This beam carries the right-hand picking ladder of an orchard vehicle, and must come off for transport. Distances count outward from the vehicle's centre.

It plugs into a level square socket with a 41 mm bore, whose mouth is at 170. The opposite beam uses the other half, so stay clear of the centre. Two M10 bolts come up through the socket's floor at 40 and 140, into a tapped bar, 20 wide and 8 thick, that lies inside the beam. Outside, the ladder's steel foot is welded on. Its flat face crosses the beam's axis at 512 and is turned 8° in plan, front edge toward the centre. A 100 kg picker may stand as far out as 743. Outdoor use, 150 a year.

The worst section is at the socket's mouth: 981 N × (743 − 170) = 562 Nm. Square S355 tube of 40 × 40 × 2.5 has about 4,200 mm³ there, so it bends at 134 MPa, a bit over a third of yield.

At 40 mm it slides into the 41 mm bore by hand, and the bolts then draw it down onto the socket's floor, which takes out the play. Its 35 mm inside has room for the tapped bar.

The beam starts at 15, so 155 mm sit in the socket and a gap stays to the other beam. Two 11 mm holes go through the lower wall only; the upper wall stays whole, where the tension is. The outer end is sawn at 8°, so it meets the ladder's foot flat for welding. Saw and drill are all it needs.

The part in CadQuery (millimetres):

```python
"""Right outrigger. z runs outward from its inner end, which lies 15 from the vehicle's centre; y points up and x forward."""

import math
import cadquery as cq


def cos(angle):
    return math.cos(math.radians(angle))


def tan(angle):
    return math.tan(math.radians(angle))


CLEAR = {3: 3.4, 4: 4.5, 5: 5.5, 6: 6.6, 8: 9, 10: 11, 12: 13}  # clearance holes
TUBE_CORNER = 1.5  # outside corner radius, in walls
TUB_FRONT = 800
FRONT_T = 4
SOCKET_BOLTS = (40, 140)
LADDER_SOCKET_SECTION = (45, 45, 2)
SOCKET_Y = TUB_FRONT + FRONT_T + LADDER_SOCKET_SECTION[0] / 2
FOOT_X = 531
FOOT_Y = 797
LADDER_YAW = 8
OUTRIGGER_SECTION = (40, 40, 2.5)
OUTRIGGER_START = 15
FOOT_TUBE_SECTION = (30, 70, 2)
OUTRIGGER_END = FOOT_X - FOOT_TUBE_SECTION[0] / 2 / cos(LADDER_YAW) - (SOCKET_Y - FOOT_Y) * tan(LADDER_YAW)

w, h, wall = OUTRIGGER_SECTION
length = OUTRIGGER_END - OUTRIGGER_START

bore = (
    cq.Workplane("XY")
    .rect(w - 2 * wall, h - 2 * wall)
    .extrude(length + w)
    .edges("|Z")
    .fillet((TUBE_CORNER - 1) * wall)
)
piece = (
    cq.Workplane("XY")
    .rect(w, h)
    .extrude(length + w)
    .edges("|Z")
    .fillet(TUBE_CORNER * wall)
    .cut(bore)
)

# mitred outer end
end_plane = cq.Plane(origin=(0, 0, length), xDir=(1, 0, -tan(LADDER_YAW)), normal=(tan(LADDER_YAW), 0, 1))
piece = piece.cut(cq.Workplane(end_plane).rect(2 * w, 2 * h).extrude(2 * w))

# socket bolt holes, through the lower wall only
bolt_holes = (
    cq.Workplane("XZ", origin=(0, -h / 2, 0))
    .pushPoints([(0, x - OUTRIGGER_START) for x in SOCKET_BOLTS])
    .circle(CLEAR[10] / 2)
    .extrude(-4)
)

result = piece.cut(bolt_holes)
```
